Design the folding arm that carries one motor of a 184 g quadcopter. Two go in each aircraft, 100,000 a year. Datum: the hinge axis, x along the arm, z up from its underside, in mm.

- Hinge: 7.6 journals enter from below to z 2.05 and from above to z 7.0, round a 2.5 screw. The body's shoulder passes over the root as the arm folds: up to a slanted line through x 11 on the +y flank, x 20 in the middle and x 29 on the −y flank, the arm may be 8.75 high at most.
- Detent: a cam presses up with 15 N. Its three ridges, at 180° and ±60°, are 0.8 high with 45° flanks, at radius 2.0 to 3.5.
- Body stops meet the flanks, 10.2 apart, at x 5.3 to 6.8 and 7.0 to 8.5, with up to 100 N.
- Motor at x 86, foot at z 4.7: foot 12 across, three M1.6 on a 9 circle, turning bell 16. It needs air.
- Five wires, up to 0.85 thick, run to the upper journal: three from the motor, two from a light under it.
- A 1 mm cover closes the underside; its screws are at x 23, 66.5 and 82.3. The last also clamps the light's board, 13.2 by 6, up against the arm at z 1.0. A foam pad on the cover, 1.5 thick, holds the wires at x 54.
- The light's clear lens fills the outer 140° of the rim under the motor, up to z 3.05.
- Guard pin: 2 mm, at x 74.8.

Landing: 7 N upward at x 88.6.

Wires must run the whole length, so the arm is a channel open below, which a mould can form without a long side core. It is ABS, injection moulded, with 1.1 mm walls, 10.2 mm wide, with its top at z 11.4.

Near the hinge a slanted step lowers it to 8.75 mm. The landing moment is greatest there, about 0.6 N·m, so two inner webs run from the eye to x 17 and keep the stress near 11 MPa. Just past their ends, where one flank is still low, 0.5 N·m meets a section modulus of about 32 mm³. That makes 16 MPa, against the 40 MPa or so at which ABS yields. A cross rib backs the flanks at the folded stop.

The eye has two 7.8 mm bores, one for each journal. The floor between them carries three notches 0.75 mm deep for the cam. A 3 mm slot leads the wires up into the eye.

The motor stands in a 19 mm pod bored 16.6 mm, which leaves 0.3 mm round the bell. A 12.2 mm recess centres its foot. Two curved windows in the floor let air through. The guard's socket is a ribbed boss on top.

The part in CadQuery (millimetres):

```python
"""Arm A."""

import math
import cadquery as cq

DRAFT = 1.0
PIN_DRAFT = 0.6
PILOT_D = 1.35
BOSS_D = 3.8
PILOT_DEPTH = 4.6
SIDES = (1, -1)
ARM_L = 86
ARM_W, ARM_H, ROOT_H, ARM_EDGE, ARM_WALL, ARM_DRAFT = 10.2, 11.4, 8.75, 0.8, 1.1, 1.2
COVER_T = 1.0
STEP_AT, STEP_RUN, STEP_ANGLE = 10, 3, 60        # the slanted step that passes under the shoulder
POD_D, POD_BORE, POD_FLOOR, MOTOR_Z = 19.0, 16.6, 3.5, 4.7
FLOOR_VENT = (6.5, 8.1, 55, 108)
GUARD_X, GUARD_D, GUARD_HOLE, GUARD_H, GUARD_RIB = ARM_L - 11.2, 7.0, 2.2, 14.6, 4.8
COVER_SCREWS = [(23, 0), (66.5, 0)]
COVER_CUP = 2.6
ARM_RIB_X, WIRE_CLAMP_X, ROOT_RIB_END = 40, 54, 17
MOTOR_PILOT = 0.6
LENS_ARC = 140
LENS_TOP = 3.2
LIGHT_X = ARM_L - 3.7
LIGHT_T = 0.8
LIGHT_Z = COVER_T - LIGHT_T                      # the LED stands level with the lens
WIRE_ROOM = (ARM_L - 12, ARM_L - 5, 5.6)
WIRE_HOLE = (ARM_L - 8.2, ARM_L - 5.7, 3.2)
RIB_H = 2.5
EYE_BORE = 7.8
WIRE_GAP = 3.0
EYE_FLOOR = 5.8
CAM_LAND = 4.15
WIRE_RAMP = 0.6
LOBES = 3
LOBE_TIP = 0.6
NOTCH_H = 0.75
NOTCH_REACH = (1.0, 3.72)
PIN_D = 2.5
STOP_FOLDED = 8.5
MOTOR_PCD = 9
MOTOR_FOOT_D = 12
M16_CLEAR = 1.8
PAD = (7.6, 3, 1.5)
PAD_SQUEEZE = 0.45


def tan(angle):
    return math.tan(math.radians(angle))


def polar(r, angle, x=0.0, y=0.0):
    return x + r * math.cos(math.radians(angle)), y + r * math.sin(math.radians(angle))


def strip(x0, x1, width):
    """A rectangle centred on the x axis."""
    return x0, x1, -width / 2, width / 2


def pad(plan, z0, z1, taper=DRAFT):
    """A drafted block: the plan (x0, x1, y0, y1) holds at z0 and narrows toward z1."""
    x0, x1, y0, y1 = plan
    if taper < 0:
        grow = abs(z1 - z0) * tan(-taper)
        return pad((x0 - grow, x1 + grow, y0 - grow, y1 + grow), z1, z0, -taper)
    return (
        cq.Workplane("XY", origin=((x0 + x1) / 2, (y0 + y1) / 2, z0))
        .rect(x1 - x0, y1 - y0)
        .extrude(z1 - z0, taper=taper)
    )


def boss(places, d, z0, z1, taper=PIN_DRAFT):
    """Round drafted bosses: d holds at z0 and narrows toward z1."""
    h = abs(z1 - z0)
    base, way = cq.Vector(0, 0, z0), cq.Vector(0, 0, math.copysign(1, z1 - z0))
    if taper:
        solid = cq.Solid.makeCone(d / 2, d / 2 - h * tan(taper), h, base, way)
    else:
        solid = cq.Solid.makeCylinder(d / 2, h, base, way)
    return cq.Workplane("XY").pushPoints(places).eachpoint(lambda loc: solid.moved(loc), True)


def bore(places, d, z0, z1, taper=0.0):
    return boss(places, d, z0, z1, taper)


def sector(r0, r1, arc, z0, z1, heading=0.0):
    """Part of a ring around the pod's axis, centred on the heading."""
    return (
        cq.Workplane("XY", origin=(ARM_L, 0, z0))
        .moveTo(*polar(r1, heading - arc / 2))
        .threePointArc(polar(r1, heading), polar(r1, heading + arc / 2))
        .lineTo(*polar(r0, heading + arc / 2))
        .threePointArc(polar(r0, heading), polar(r0, heading - arc / 2))
        .close()
        .extrude(z1 - z0)
    )


def radial(angle):
    """An upright sketch plane whose normal points outward at that angle."""
    return cq.Plane((0, 0, 0), (*polar(1, angle + 90), 0), (*polar(1, angle), 0))


def over_step(low, high, shift=0.0):
    """The slanted step: what lies above low at the root, up to a slope that rises to high."""
    start = STEP_AT + shift
    return (
        cq.Workplane(radial(STEP_ANGLE - 90))
        .polyline([(-20, low), (start, low), (start + STEP_RUN * (high + 1 - low) / (high - low), high + 1), (-20, high + 1)])
        .close()
        .extrude(80, both=True)
    )


CHANNEL_W, CHANNEL_START = ARM_W - 2 * ARM_WALL, EYE_BORE / 2 + 1.2
CHANNEL_END = ARM_L - POD_D / 2 - 0.1
EYE_SLOT = strip(3.0, CHANNEL_START + 1, WIRE_GAP)
POD, LEG_SCREW = [(ARM_L, 0)], [(LIGHT_X, 0)]
MOTOR_SCREWS = [polar(MOTOR_PCD / 2, k * 120) for k in range(3)]

# The arm that folds clockwise: a channel open below, the hinge's eye at one end and the motor's pod at the other.
ceiling, lobes = ARM_H - ARM_WALL, [180 + k * 360 / LOBES for k in range(LOBES)]

channel_plan = cq.Sketch().rect(CHANNEL_END - CHANNEL_START, CHANNEL_W).vertices().fillet(1)
channel = (
    cq.Workplane("XY", origin=((CHANNEL_START + CHANNEL_END) / 2, 0, COVER_T))
    .placeSketch(channel_plan)
    .extrude(ceiling - COVER_T, taper=ARM_DRAFT)
    .cut(over_step(ROOT_H - ARM_WALL, ceiling, 0.4))
    .cut(boss(COVER_SCREWS, BOSS_D, COVER_CUP, ARM_H, -PIN_DRAFT))
)
for x, edge in ((ARM_RIB_X, ceiling - RIB_H), (WIRE_CLAMP_X, COVER_T + PAD[2] - PAD_SQUEEZE)):
    channel = channel.cut(pad(strip(x - ARM_WALL / 2, x + ARM_WALL / 2, 2 * ARM_W), edge, ARM_H, -PIN_DRAFT))
# two webs stiffen the low root, and a cross rib backs the wall where the stop meets it
web = pad((0, ROOT_RIB_END, WIRE_GAP / 2 + 0.1, WIRE_GAP / 2 + 0.1 + ARM_WALL), COVER_T, ARM_H, -PIN_DRAFT)
rib = pad((STOP_FOLDED - ARM_WALL, STOP_FOLDED, WIRE_GAP / 2 + 0.5, ARM_W), COVER_T, ARM_H, -PIN_DRAFT)
for wall in (web, rib):
    channel = channel.cut(wall).cut(wall.mirror("XZ"))

# the arm's section, extruded along the arm and revolved around the eye
shoulder = ARM_W / 2 - (ARM_H - ARM_EDGE - COVER_T) * tan(ARM_DRAFT)
half = [(0, COVER_T), (ARM_W / 2, COVER_T), (shoulder, ARM_H - ARM_EDGE), (shoulder - ARM_EDGE, ARM_H), (0, ARM_H)]
section = half[1:4] + [(-y, z) for y, z in half[3:0:-1]]
arm = (
    cq.Workplane("YZ")
    .polyline(section)
    .close()
    .extrude(ARM_L)
    .union(cq.Workplane("YZ").polyline(half).close().revolve(180, (0, 0), (0, 1)))
    .cut(over_step(ROOT_H, ARM_H))
    .union(boss(POD, POD_D, COVER_T, ARM_H))
    .union(boss([(0, 0)], ARM_W, COVER_T, 0, 3))
    .union(boss([(GUARD_X, 0)], GUARD_D, ceiling, GUARD_H, 3))
    .union(pad(strip(GUARD_X - GUARD_RIB, GUARD_X, ARM_WALL + 0.3), ceiling, GUARD_H - 0.6, 3))
    .cut(channel)
    .cut(bore(COVER_SCREWS, PILOT_D, COVER_CUP, COVER_CUP + PILOT_DEPTH))
)

# pod: the motor's well, and the room for screw heads, wires and light under its floor
arm = (
    arm.cut(bore(POD, POD_BORE, MOTOR_Z + MOTOR_PILOT, GUARD_H, -PIN_DRAFT))
    .cut(bore(POD, MOTOR_FOOT_D + 0.2, MOTOR_Z, MOTOR_Z + MOTOR_PILOT, -10))
    .cut(bore(POD, POD_BORE + 0.2, COVER_T, POD_FLOOR, DRAFT))
    .cut(pad(strip(*WIRE_ROOM), COVER_T, POD_FLOOR))
    .cut(pad(strip(*WIRE_HOLE), COVER_T, MOTOR_Z + MOTOR_PILOT, 0).edges("|Z").fillet(0.6))
    .cut(bore([(ARM_L + x, y) for x, y in MOTOR_SCREWS], M16_CLEAR, POD_FLOOR, MOTOR_Z))
)
# two curved windows, one on each side of the motor's foot
r0, r1, arc, heading = FLOOR_VENT
for s in SIDES:
    arm = arm.cut(sector(r0, r1, arc, POD_FLOOR, MOTOR_Z + MOTOR_PILOT, s * heading))
arm = (
    arm.cut(sector(POD_BORE / 2 - 2.3, POD_D / 2 + 1.5, LENS_ARC + 2, COVER_T, LENS_TOP))
    .union(boss(LEG_SCREW, BOSS_D - 0.2, LIGHT_Z + LIGHT_T, POD_FLOOR, -DRAFT))
    .cut(bore(LEG_SCREW, PILOT_D, LIGHT_Z + LIGHT_T, MOTOR_Z))
    .cut(bore([(GUARD_X, 0)], GUARD_HOLE, ceiling - 1, GUARD_H, -DRAFT))
)

# eye: a bore for each journal, the detent's notches and the hinge screw's hole between them, and the wires' way up
ramp = (
    cq.Workplane("XZ")
    .polyline([(1.8, EYE_FLOOR), (3.3, EYE_FLOOR - WIRE_RAMP - 0.15), (3.3, EYE_FLOOR)])
    .close()
    .extrude(WIRE_GAP / 2 - 0.2, both=True)
)
arm = (
    arm.cut(bore([(0, 0)], EYE_BORE, CAM_LAND, 0, -PIN_DRAFT))
    .cut(bore([(0, 0)], EYE_BORE, EYE_FLOOR, ROOT_H, -PIN_DRAFT))
    .cut(bore([(0, 0)], PIN_D + 0.6, CAM_LAND, EYE_FLOOR))
    .cut(ramp)
)
tip = LOBE_TIP / 2 + 0.05
for angle in lobes:
    notch = (
        cq.Workplane(radial(angle))
        .workplane(offset=NOTCH_REACH[0])
        .polyline([(-tip - NOTCH_H, CAM_LAND), (tip + NOTCH_H, CAM_LAND), (tip, CAM_LAND + NOTCH_H), (-tip, CAM_LAND + NOTCH_H)])
        .close()
        .extrude(NOTCH_REACH[1] - NOTCH_REACH[0])
    )
    arm = arm.cut(notch)
arm = arm.cut(pad(EYE_SLOT, 0, ROOT_H - ARM_WALL, PIN_DRAFT))

result = arm
```
